Base of a quick clamp on a camera turntable. Datum: the table's face and centre; x along the jaws. 60 a year.
- Camera plate above: 96 x 58 mm flange, to sit on this part 15.5 mm above the floor on which the jaws stand.
- Rear jaw, fixed: 69.8 mm wide, y = 9.5 to 22.9 mm, two M5 screws from above at (±20, 17.5).
- Front jaw: 69.3 mm wide, slides 8 mm toward −y. Under it at x = ±14 mm, y = −13.5 mm when shut, hang two bushes: body 6.5 mm across and 3.6 mm long, flange 10 x 1.5 mm, then a 4 mm screw head. They hold the jaw down.
- Table: M5 threads at (±43.25, ±13.75), 4 mm dowels at (±32, 0).
- 1/4-20 accessory threads, 87 mm apart.
- Loads: 75 N m tilt, 8 N m twist, 343 N down.

The bushes set the floor's height: 3.6 + 1.5 + 4 mm of bush and screw head, plus 0.4 mm of air over the table, makes 9.5 mm. The top is then at 25 mm.

A 70 mm pocket, open toward the front, leaves end cheeks 19 mm wide. The camera plate bears on 13 mm of each, so the sliding jaw carries no weight. The outline is 108 x 56 mm with bowed sides.

Two slots, 7.2 mm wide, let the bushes travel with 0.35 mm of room on each side. Below them, wider slots leave ledges 3.5 mm thick, which gives the jaw 0.1 mm of play before coating. Ledge thickness matters most, so it is held to the pocket's floor.

Tilt pulls about 0.8 kN on the worst of the four M5 table screws. The dowels take the twist: 8 / 0.064 = 125 N each. It is milled from 6061-T6 from both faces and hard anodised for the sliding jaw. Dowel holes and threads are plugged for the coating: a coat 0.05 mm thick stands half proud of the metal, which would close the 4.05 mm dowel holes to 4.00 mm and leave the dowels no slip.

The model, in CadQuery:

```python
"""Clamp body."""

import math
import cadquery as cq

TAP_DRILL = {2.5: 2.05, 3: 2.5, 4: 3.3, 5: 4.2, 6: 5.1, 6.35: 5.1, 9.525: 8}
CLEAR = {2.5: 2.9, 3: 3.4, 4: 4.5, 5: 5.5, 6: 6.6}
DOWEL_D = 4
SLIP = 0.05
CLAMP_L, CLAMP_W, CLAMP_H, CLAMP_BOW, CLAMP_CORNER = 108, 56, 25, 225, 12
JAW_L = 70
JAW_Z = 9.5
JAW_BACK = 23
JAW_CORNER = 7
JAW_TRAVEL = 8
JAW_SIDE = 0.35  # room on each side of the front jaw and its bushes; two pins in the rear jaw guide it
JAW_SCREWS = ((-20, 17.5), (20, 17.5))
M5_CBORE_D = 9
SLOT_ENDS, SLOT_Z = ((40.5, 11.5), (46, 16)), 9
SLOTS = tuple(tuple((sx * x, sy * y) for x, y in SLOT_ENDS) for sx in (-1, 1) for sy in (-1, 1))
CLAMP_SCREWS = tuple(((a[0] + b[0]) / 2, (a[1] + b[1]) / 2) for a, b in SLOTS)
ACCESSORY_HOLES, ACCESSORY_D, ACCESSORY_TAP, ACCESSORY_DRILL = ((-43.5, 0), (43.5, 0)), 6.35, 10, 14  # 1/4-20 UNC
CLAMP_DOWELS = ((-32, 0), (32, 0))
CLAMP_DOWEL_DRILL = 6
BUSH_XS = (-14, 14)
BUSH_Y = -13.5
BUSH_D = 6.5
BUSH_L = 3.6
BUSH_FLANGE_D = 10
BUSH_PLAY = 0.1  # between the bushes' flanges and the body's ledges, before hard anodising
BUSH_SLOT_W, BUSH_ROOM_W, BUSH_LEDGE_Z = BUSH_D + 2 * JAW_SIDE, BUSH_FLANGE_D + 2 * JAW_SIDE, JAW_Z - BUSH_L + BUSH_PLAY


def drilled(d, depth, thread=0, thread_depth=0):
    """A blind hole down from the origin, with its drill point, and its thread at the major diameter."""
    tip = depth + d / 2 / math.tan(math.radians(70))
    hole = (
        cq.Workplane("XZ")
        .polyline([(0, 0), (0, -tip), (d / 2, -depth), (d / 2, 0)])
        .close()
        .revolve(360, (0, 0, 0), (0, 1, 0))
    )
    if thread:
        hole = hole.union(cq.Workplane("XY").circle(thread / 2).extrude(-thread_depth))
    return hole


def tapped(size, thread_depth, depth):
    return drilled(TAP_DRILL[size], depth, size, thread_depth)


def clamp_blank():
    x, y = CLAMP_L / 2, CLAMP_W / 2
    corner_y = math.sqrt(CLAMP_BOW**2 - x**2) - (CLAMP_BOW - y)
    return (
        cq.Workplane("XY")
        .moveTo(-x, -corner_y)
        .threePointArc((0, -y), (x, -corner_y))
        .lineTo(x, corner_y)
        .threePointArc((0, y), (-x, corner_y))
        .close()
        .extrude(CLAMP_H)
        .edges("|Z")
        .fillet(CLAMP_CORNER)
    )


def jaw_pocket():
    """The pocket for both jaws, open toward the front, -y."""
    return (
        cq.Workplane("XY", origin=(0, JAW_BACK - JAW_L / 2, JAW_Z))
        .rect(JAW_L, JAW_L)
        .extrude(CLAMP_H)
        .edges("|Z")
        .fillet(JAW_CORNER)
    )


body = clamp_blank().cut(jaw_pocket())

for width, z in ((M5_CBORE_D, SLOT_Z), (CLEAR[5], 0)):
    for (x, y), (start, end) in zip(CLAMP_SCREWS, SLOTS):
        angle = math.degrees(math.atan2(end[1] - start[1], end[0] - start[0]))
        slot = (
            cq.Workplane("XY", origin=(x, y, z))
            .slot2D(math.dist(start, end) + width, width, angle)
            .extrude(CLAMP_H)
        )
        body = body.cut(slot)

body = body.cut(cq.Workplane("XY").pushPoints(JAW_SCREWS).circle(5 / 2).extrude(CLAMP_H))

accessory_hole = tapped(ACCESSORY_D, ACCESSORY_TAP, ACCESSORY_DRILL)
for x, y in ACCESSORY_HOLES:
    body = body.cut(accessory_hole.translate((x, y, CLAMP_H)))

dowel_hole = drilled(DOWEL_D + SLIP, CLAMP_DOWEL_DRILL).rotate((0, 0, 0), (1, 0, 0), 180)
for x, y in CLAMP_DOWELS:
    body = body.cut(dowel_hole.translate((x, y, 0)))

for width, top in ((BUSH_ROOM_W, BUSH_LEDGE_Z), (BUSH_SLOT_W, JAW_Z)):
    body = body.cut(
        cq.Workplane("XY")
        .pushPoints([(x, BUSH_Y - JAW_TRAVEL / 2) for x in BUSH_XS])
        .slot2D(JAW_TRAVEL + width, width, 90)
        .extrude(top)
    )

result = body
```
